- Halfway up a lattice tower, this part holds the lower ends of two cables that hang 15 m from a turning head.
- Datum: tower axis; y points to the face down which the cables continue.
- Two L60 x 6 bars cross on the axis, on the diagonals between x and y. Their flat flanges face each other with a 10 mm gap, and one M16 bolt on the axis draws them together. A bar reaches at most 33 mm from its centre line.
- Cables: 27.5 mm in an M40 gland and 15.5 mm in an M25 gland. Both glands have 15 mm of thread and a 5 mm nut; the nuts measure 53 and 36 mm over corners.
- The head twists the cables by up to two turns each way. Grips at the top carry their weight.
- Open to rain for 20 years without repainting.
- 12 a year.

The crossing of the two bars already needs a 10 mm packing piece. I extend that piece to one side and let it hold the glands, which saves a bracket.

- **Thickness 10 mm:** it fills the gap, so the bolt does not bend the bars. It also leaves 5 mm of gland thread, exactly the nut's height.
- **Gland holes:** at y = 110 and 175 mm. The larger nut clears the diagonal bars by 18 mm, and about 20 mm stays free between the nuts.
- **Hole sizes:** 40.4 and 25.4 mm. The zinc takes nearly 0.2 mm of the diameter, and the glands still pass.
- **Outline:** 140 × 280 mm with 30 mm corners. Almost 50 mm of steel remains on each side of the large hole.

The M16 bolt passes through an 18 mm hole. Laser cutting makes everything in one step from S355 plate, and hot-dip zinc gives the life asked for.

CAD program (build123d, mm):

```python
"""Cable plate. It parts the two cross members and holds the lower ends of the hanging cables."""

from build123d import *

CLEAR = {6: 6.6, 8: 9, 10: 11, 12: 13.5, 16: 18, 20: 22, 24: 28}
GIRDLE_T = 10
POWER_GLAND = 40
CONTROL_GLAND = 25
UP = (Align.CENTER, Align.CENTER, Align.MIN)


def boss(points, d, span, plane=Plane.XY, mode=Mode.ADD):
    """Cylinders at points of a plane, between two heights over it."""
    with Locations(*[plane.location * Pos(x, y, min(span)) for x, y in points]):
        Cylinder(d / 2, abs(span[1] - span[0]), align=UP, mode=mode)


def drill(points, d, span, plane=Plane.XY):
    boss(points, d, span, plane, Mode.SUBTRACT)


GIRDLE_GLANDS = (((0, 110), POWER_GLAND), ((0, 175), CONTROL_GLAND))

with BuildPart() as plate:
    with BuildSketch():
        with Locations((0, 70)):
            RectangleRounded(140, 280, 30)
    extrude(amount=GIRDLE_T)
    Hole(CLEAR[16] / 2)
    for at, thread in GIRDLE_GLANDS:
        drill([at], thread + 0.4, (0, GIRDLE_T))  # EN 62444 gland holes

result = plate.part
```
